At the end of a picking arm, this piece gives tools a standard face: four M6 threads on a 50 mm circle, a 31.5 mm recess for 3 mm spigots and a 6 mm dowel hole. Measured back from that face, the last joint's output flange, 69 mm across, ends at 12.5 mm. It has six radial M3 threads at 15.5 mm and, midway between two of them, a 3 mm pin standing 1.5 mm out of its rim. The wrist casting, 78 mm across, begins at 20.5 mm and doesn't turn. A 39 mm circuit board, held by two M2 screws 24 mm apart, needs cover in between, and its M8 socket must face sideways. Expect 19 N m, splashes and knocks; 300 a year.

I make it a cup, turned from 6061 at both ends, 78 mm across to run flush with the wrist and 20 mm long, which leaves a 0.5 mm running gap.

A skirt with a 69 mm bore slips over the output flange. Six countersunk M3 screws go in radially, so the tool face stays free; 19 N m at the bore's 34.5 mm radius is 92 N a screw. A slot in the bore passes the pin and clocks the face.

The circuit board sits in a 41 mm pocket whose floor is 6 mm behind the face. That limits the recess. At 3.5 mm deep it takes the 3 mm spigots and leaves a 2.5 mm web, while 6 mm would break through. The M6 threads lie outside the pocket, in the full 12.5 mm. A milled flat on the side seats the socket.

The part in CadQuery (millimetres):

```python
"""Tool flange."""

import math
import cadquery as cq

FLANGE_REACH = 61.5
CLEAR = {2: 2.4, 2.5: 2.9, 3: 3.4, 4: 4.5, 5: 5.5, 6: 6.6}
LEAD = 0.5  # lead-in chamfer
SUNK_HEAD = 2.24  # ISO 10642 head, in diameters

BARREL, SEAT = 78, 69
FLANGE_FRONT, NEXT_ROW = 7, 4
SEAM_SCREWS, SEAM_START, PIN_ANGLE = 6, 0, 30
PIN_WAY = 3.1
PIN_PROUD = 1.5
J6_X = 42
SLIM = BARREL / 2
TOOL_PCD, TOOL_RECESS, TOOL_RECESS_DEPTH, TOOL_DOWEL = 50, 31.5, 3.5, 6
TOOL_LENGTH, TOOL_ROOM, TOOL_FLOOR, TOOL_SOCKET_Z, TOOL_FLAT = 20, 41, -6, -7, 11
TOOL_GEAR = J6_X - FLANGE_REACH
TOOL_BOARD_HOLES = [(-12, 0), (12, 0)]


def chamfered(points):
    """Corners (diameter, z) or (diameter, z, chamfer) as plain points."""
    out = []
    for before, here, after in zip(points[-1:] + points[:-1], points, points[1:] + points[:1]):
        if len(here) == 2:
            out.append(tuple(here))
            continue
        for other in (before, after):
            share = here[2] / math.hypot((other[0] - here[0]) / 2, other[1] - here[1])
            out.append((here[0] + (other[0] - here[0]) * share, here[1] + (other[1] - here[1]) * share))
    return out


def sunk(place, d, depth, above=1):
    """Clearance and countersink for an ISO 10642 screw along X whose head's top lies at the place."""
    cone = (SUNK_HEAD * d - CLEAR[d]) / 2
    return (
        cq.Workplane("XZ", origin=place)
        .polyline([(above, 0), (above, SUNK_HEAD * d / 2 + above), (-cone, CLEAR[d] / 2), (-depth, CLEAR[d] / 2), (-depth, 0)])
        .close()
        .revolve(360, (0, 0), (1, 0))
    )


TOOL_SEAT = TOOL_GEAR + FLANGE_FRONT
TOOL_SECTION = [(0, -TOOL_RECESS_DEPTH), (TOOL_RECESS, -TOOL_RECESS_DEPTH), (TOOL_RECESS, 0, LEAD), (BARREL, 0, LEAD), (BARREL, -TOOL_LENGTH, 0.3),
                (SEAT, -TOOL_LENGTH, LEAD), (SEAT, TOOL_SEAT), (TOOL_ROOM, TOOL_SEAT, 0.3), (TOOL_ROOM, TOOL_FLOOR), (0, TOOL_FLOOR)]
TOOL_PIN = (TOOL_PCD / 2, 0)
TOOL_SOCKET = (0, SLIM - 1, TOOL_SOCKET_Z)

flange = (
    cq.Workplane("XZ")
    .polyline([(d / 2, z) for d, z in chamfered(TOOL_SECTION)])
    .close()
    .revolve(360, (0, 0), (0, 1))
    .copyWorkplane(cq.Workplane("XY"))
    .polarArray(TOOL_PCD / 2, 45, 360, 4)
    .hole(6, -TOOL_SEAT)
    .pushPoints([TOOL_PIN])
    .hole(TOOL_DOWEL, 7)
    .pushPoints(TOOL_BOARD_HOLES)
    .hole(2, -TOOL_FLOOR)
)

# seam screws
screw = sunk((SLIM - 0.2, 0, TOOL_GEAR + NEXT_ROW), 3, 5)
for k in range(SEAM_SCREWS):
    flange = flange.cut(screw.rotate((0, 0, 0), (0, 0, 1), SEAM_START + 360 * k / SEAM_SCREWS))

# keyway
keyway = (
    cq.Workplane("XY", origin=(SEAT / 2 + PIN_PROUD - 2, 0, -TOOL_LENGTH))
    .slot2D(4 + PIN_WAY, PIN_WAY)
    .extrude(TOOL_LENGTH + TOOL_SEAT - 0.5)
    .rotate((0, 0, 0), (0, 0, 1), PIN_ANGLE)
)
flange = flange.cut(keyway)

# socket, with a flat around it
flat = cq.Workplane("XY", origin=TOOL_SOCKET).box(SLIM, 2, TOOL_FLAT, centered=(True, False, True))
flange = (
    flange.cut(flat)
    .copyWorkplane(cq.Workplane("ZX", origin=TOOL_SOCKET))
    .pushPoints([(0, 0)])
    .hole(8, 10)
    .pushPoints([(0, 0)])
    .hole(7, SLIM - TOOL_ROOM / 2 + 1)
)

result = flange
```
